A servo motor drives a robot's joint through a gear that runs in a chamber of grease. This part carries the motor and closes the chamber. Two joints use it, one with the motor below and one with it above.
- Casting: bore 76 mm in a flat face; M6 threads on 92 x 50 mm; a 5 mm dowel 43.5 mm from the axis, on the long centre line, standing 6 mm proud.
- Motor: 80 mm square; pilot 70 mm across and 3 mm high; four holes for M6 on a 90 mm circle, at its corners.
- The gear's hub, 32 mm across, passes through and turns at 3,000 rpm.
- No grease may pass to the motor; expect about 0.6 bar when warm.
- It carries 3.5 kg of motor and 9.5 N m of peak torque.
- The motor must come off together with this part.
- Yearly need: 1,000.

Everything that must be true here is round and on one axis, so the adapter is turned from a 6061-T6 slug, then drilled and tapped. It is a 14 mm disc, 120 mm across, with a spigot 10 mm long.

The spigot, 0.04 mm under the 76 mm bore, centres it in the casting, and a 70 mm recess centres the motor. The dowel's hole is 5.3 mm, so the dowel only turns the adapter to its screws and doesn't fight the spigot.

Two seals are there to keep the grease in. A groove round the spigot takes an O-ring of 2 mm cord, 1.5 mm deep. A seat of 47 x 7 mm in the spigot's end takes a lip seal on the 32 mm hub. A plain lip seal is usually rated for only about 0.2 bar at this speed, a third of the 0.6 bar here, so with one the part can't be relied on to keep grease from the motor. The seal is therefore a 32 x 47 x 7 mm one built for pressure, with a short, stiff lip and a rating of at least 0.6 bar at 3,000 rpm. It fits the same seat as a plain one, and its lip faces the grease. Whether that seal holds 0.6 bar in the warm joint is still to be tested.

The casting's screws stand 46 mm from the centre line, so their 10 mm heads clear the motor's side by 1 mm. They can be undone with the motor in place.

CAD program (FreeCAD, mm):

```python
"""Motor adapter. Carries an 80 mm motor and closes the grease chamber; the shoulder and the elbow share it."""

import math
import FreeCAD as App
import Part
from FreeCAD import Vector


def ring(count, circle, start=0.0, centre=(0, 0)):
    """Evenly spaced places on a bolt circle."""
    turns = [math.radians(start + 360 * k / count) for k in range(count)]
    return [(centre[0] + circle / 2 * math.cos(a), centre[1] + circle / 2 * math.sin(a)) for a in turns]


def corners(dx, dy, centre=(0, 0)):
    """The four corners of a rectangular hole pattern."""
    return [(centre[0] + i * dx / 2, centre[1] + j * dy / 2) for i, j in ((1, 1), (-1, 1), (-1, -1), (1, -1))]


CLEAR = {2.5: 2.9, 3: 3.4, 4: 4.5, 5: 5.5, 6: 6.6, 8: 9, 10: 11, 14: 15.5}
FIT, LEAD_IN = 0.04, 0.5  # the spigot's clearance; the chamfer at the bores and on the disc's edges
DOWEL_HOLE = 5.3  # the spigot centres the adapter, and the dowel only turns it to its screws
SHOULDER_MOTOR = {"pilot": 70, "circle": 90, "screw": 6}
WELL_BORE = 76
ADAPTER_D, ADAPTER_T, ADAPTER_SPIGOT, ADAPTER_BORE, ADAPTER_RING_Z, ADAPTER_SCREWS, ADAPTER_DOWEL = 120, 14, 10, 40, 18.5, corners(92, 50), (43.5, 0)
MOTOR_RECESS = 3.5
SEAL = (32, 47, 7)  # a shaft seal built for pressure, rated for at least 0.6 bar at 3,000 rpm; a plain one takes about 0.2
GROOVE = (2.7, 1.5)


def half_section(profile):
    """Half the section of a round piece, from (diameter, z) corners."""
    points = [Vector(d / 2, 0, z) for d, z in profile]
    return Part.Face(Part.makePolygon(points + points[:1]))


def turned(profile):
    """A round feature about z, from (diameter, z) corners."""
    solid = half_section(profile).revolve(Vector(0, 0, 0), Vector(0, 0, 1), 360)
    if solid.Volume < 0:
        solid.reverse()
    return solid


def bore(d, depth, lead=LEAD_IN):
    """A seat with its lead-in, sunk from z = 0."""
    return turned([(0, 0), (d + 2 * lead, 0), (d, -lead), (d, -depth), (0, -depth)])


def motor_holes(motor):
    return ring(4, motor["circle"], 45)


def adapter_profile():
    spigot, end = WELL_BORE - FIT, ADAPTER_T + ADAPTER_SPIGOT
    return [*broken(ADAPTER_D, 0, ADAPTER_T, LEAD_IN), (spigot, ADAPTER_T), (spigot, end - 2), (spigot - 1.5, end)]


def broken(d, z0, z1, edge=0.3):
    """The corners of a turned diameter with both edges broken."""
    return [(d - 2 * edge, z0), (d, z0 + edge), (d, z1 - edge), (d - 2 * edge, z1)]


end = ADAPTER_T + ADAPTER_SPIGOT
adapter = turned([(0, 0), *adapter_profile(), (0, end)])
adapter = adapter.cut(turned([(WELL_BORE - 2 * GROOVE[1], ADAPTER_RING_Z + k * GROOVE[0] / 2) for k in (-1, 1)] + [(WELL_BORE, ADAPTER_RING_Z + k * GROOVE[0] / 2) for k in (1, -1)]))
adapter = adapter.cut(Part.makeCylinder(ADAPTER_BORE / 2, end))
adapter = adapter.cut(bore(SEAL[1], SEAL[2]).translated(Vector(0, 0, end)))
adapter = adapter.cut(bore(SHOULDER_MOTOR["pilot"], MOTOR_RECESS).rotated(Vector(0, 0, 0), Vector(0, 1, 0), 180))

holes = [(SHOULDER_MOTOR["screw"], place) for place in motor_holes(SHOULDER_MOTOR)]
holes += [(CLEAR[6], place) for place in ADAPTER_SCREWS]
holes += [(DOWEL_HOLE, ADAPTER_DOWEL)]
for d, (x, y) in holes:
    adapter = adapter.cut(Part.makeCylinder(d / 2, ADAPTER_T, Vector(x, y, 0)))

result = adapter
Part.show(result)
```
